- This link lets a toy robot's leg swing the arm on the same side.
- Datum: hip axis; y back, z up, in mm.
- Lower pin: on the leg, at (15, 14) with the leg upright. The leg rocks 11.5 degrees each way.
- Upper pin: on a crank of 14 mm radius about the shoulder, at (15, 54). With the leg upright the crank should point straight forward.
- Both pins are 2 mm steel with heads 3.5 mm across. Between head and seat there are 2.6 mm for the link.
- Load: the arm's friction grip slips at 0.03 N·m, so about 2.5 N, both ways, about once a second.
- No upkeep over the toy's life.
- 200,000 a year; left and right should be the same piece.

With the leg upright the lower pin lies 40 mm straight below the shoulder, and the crank pin 14 mm ahead of it. The length follows: the root of 14² + 40² is 42.4 mm between holes.

The pull is tiny. Beside each hole there are two walls of 1.55 x 2.2 mm, so 2.5 N makes 0.4 MPa. Handling and moulding set the section instead: a flat bar 5.4 mm wide with round ends.

Acetal is chosen because it runs on steel pins without bushes. The holes are 2.3 mm, loose enough to forgive small errors in line between leg and crank, and a slight rattle in an arm does no harm. A thickness of 2.2 mm leaves 0.4 mm under the pin heads. The bar is flat and symmetrical, so it fits either side.

The part in FreeCAD (millimetres):

```python
"""Arm link, drawn flat: the lower hole is at the origin, x runs to the upper hole, z through the thickness.

HIP_Y counts from the shoulder axis, HIP_Z and SHOULDER_Z from the floor.
"""

import math
import FreeCAD as App
import Part
from FreeCAD import Vector

SHOULDER_Z = 150
HIP_Y = -15
HIP_Z = 96
PIN_D = 2
LEVER_LUG = (15, 14)
ARM_LINK_T = 2.2
SHOULDER_CRANK_R = 14
ARM_LINK_L = round(math.hypot(HIP_Y + LEVER_LUG[0] + SHOULDER_CRANK_R, SHOULDER_Z - HIP_Z - LEVER_LUG[1]), 1)


def make_arm_link():
    r = 5.4 / 2
    outline = Part.Wire([
        Part.LineSegment(Vector(0, -r, 0), Vector(ARM_LINK_L, -r, 0)).toShape(),
        Part.Arc(Vector(ARM_LINK_L, -r, 0), Vector(ARM_LINK_L + r, 0, 0), Vector(ARM_LINK_L, r, 0)).toShape(),
        Part.LineSegment(Vector(ARM_LINK_L, r, 0), Vector(0, r, 0)).toShape(),
        Part.Arc(Vector(0, r, 0), Vector(-r, 0, 0), Vector(0, -r, 0)).toShape(),
    ])
    link = Part.Face(outline).extrude(Vector(0, 0, ARM_LINK_T))
    for x in (0, ARM_LINK_L):
        link = link.cut(Part.makeCylinder((PIN_D + 0.3) / 2, ARM_LINK_T + 2, Vector(x, 0, -1)))
    return link


result = make_arm_link()
Part.show(result)
```
